Five 3 mm leads climb from the boards of a tabletop robot into its turning neck, and this piece must anchor them so that the neck's ±80° never pulls on the plugs. From the neck's axis and the floor plate's top (x across, y back, z up, mm), the leads stand side by side at x = 0, ±3.8 and ±7.6 in the plane y = 3, held at z = 21 by a grooved bar 36 x 8 x 4 with two M3 screws 27 apart; three of them arrive from a board behind, low down. The floor offers M3 screws from below at (-17, 7) and (11.5, 7) and a window of 10.6 x 8.6 between them, the neck's end turns at z = 27, and a video plug fills x = 17 to 28 up to z = 11; 50 a year.

The stand is a small portal, 8 mm thick and 25 high, which leaves 2 mm under the turning neck. Its opening, 20.5 x 14.5 mm, lets the leads from the rear board through to the clamping face. The right leg ends at x = 15.5, clear of the video plug.

V grooves cross the front face at the leads' pitch. With the bar's matching grooves they form squares of 2.8 mm, so each 3 mm lead is pinched by 0.2.

PETG, printed on its back with the grooves up, makes them without support. Brass inserts take the bar's screws and the two from the floor. A tenon, 10 x 8 and 3 mm deep with chamfered corners, drops into the floor's window and locates the stand before it is screwed.

The model, in build123d:

```python
"""Harness stand. A frame under the neck that the leads are clamped to; a tenon locates it in the floor plate.

Here z is counted from the table, 7 below the floor plate's top.
"""

from build123d import *

WALL = 2.5
LEAD_IN = 0.5
INSERT_D = 4
PILOT_L = 3
FLOOR_Z, FLOOR_T = 3, 4
FLOOR_TOP = FLOOR_Z + FLOOR_T
LEAD_D, LEAD_PINCH, LEAD_PITCH, LEAD_Y = 3, 0.2, 3.8, 3  # five leads side by side through the neck
LEAD_X = {name: (k - 2) * LEAD_PITCH for k, name in enumerate(("tilt servo", "microphone", "screen power", "camera", "video"))}
CLAMP = (36, 8, 4)
CLAMP_SCREWS = 27
CLAMP_Z = 28
STAND_X, STAND_T, STAND_TENON = (-17, 11.5), 8, 10  # the right leg leaves the video plug its way to the computer
X, Y, Z = Vector(1, 0, 0), Vector(0, 1, 0), Vector(0, 0, 1)
DOWN = (Align.CENTER, Align.CENTER, Align.MAX)
CUT = Mode.SUBTRACT


def facing(point, way, x=None):
    """A place at the point with its z along the way."""
    return Plane(origin=point, x_dir=x, z_dir=way).location


def across(y):
    """The plane parallel to the face at that depth; its normal points forward."""
    return Plane.XZ.offset(-y)


BASE_CLAMP = facing((0, LEAD_Y, CLAMP_Z), -Y, X)
CLAMP_SEATS = [Pos(s * CLAMP_SCREWS / 2, 0) for s in (-1, 1)]
STAND_SEATS = [facing((x, LEAD_Y + STAND_T / 2, FLOOR_TOP), -Z) for x in STAND_X]


def on(place, seats):
    return [place * seat for seat in seats]


def boss(seats, d, depth, mode=Mode.ADD):
    """A round boss under each seat."""
    with Locations(*seats):
        Cylinder(d / 2, depth, align=DOWN, mode=mode)


def bore(seats, d, depth, lead_in=0):
    """A hole down from each seat."""
    boss(seats, d, depth, CUT)
    if lead_in:
        with Locations(*seats):
            Cone(d / 2, d / 2 + lead_in, lead_in, align=DOWN, mode=CUT)


def lead_grooves(place):
    """V grooves across a clamping face, which pinch the leads."""
    with Locations(*[place * Pos(x, 0) * Rot(0, 45, 0) for x in LEAD_X.values()]):
        Box(LEAD_D - LEAD_PINCH, 4 * CLAMP[1], LEAD_D - LEAD_PINCH, mode=CUT)


(left, right), middle, under, sill = STAND_X, sum(STAND_X) / 2, CLAMP_Z - CLAMP[1] / 2, FLOOR_TOP + WALL
with BuildPart() as stand:
    with BuildSketch(across(LEAD_Y)) as outline:
        with Locations((middle, FLOOR_TOP)):
            Rectangle(right - left + STAND_T, under + CLAMP[1] - FLOOR_TOP, align=(Align.CENTER, Align.MIN))
            Rectangle(STAND_TENON, PILOT_L, align=(Align.CENTER, Align.MAX))
        chamfer(outline.vertices().group_by(Axis.Y)[0], 2 * LEAD_IN)
        with Locations((0, CLAMP_Z)):
            Rectangle(*CLAMP[:2])
        with Locations((middle, (sill + under) / 2)):
            RectangleRounded(right - left - STAND_T, under - sill, 3, mode=CUT)
    extrude(amount=-STAND_T)
    lead_grooves(BASE_CLAMP)
    bore(on(BASE_CLAMP, CLAMP_SEATS) + STAND_SEATS, INSERT_D, STAND_T)

result = stand.part
```
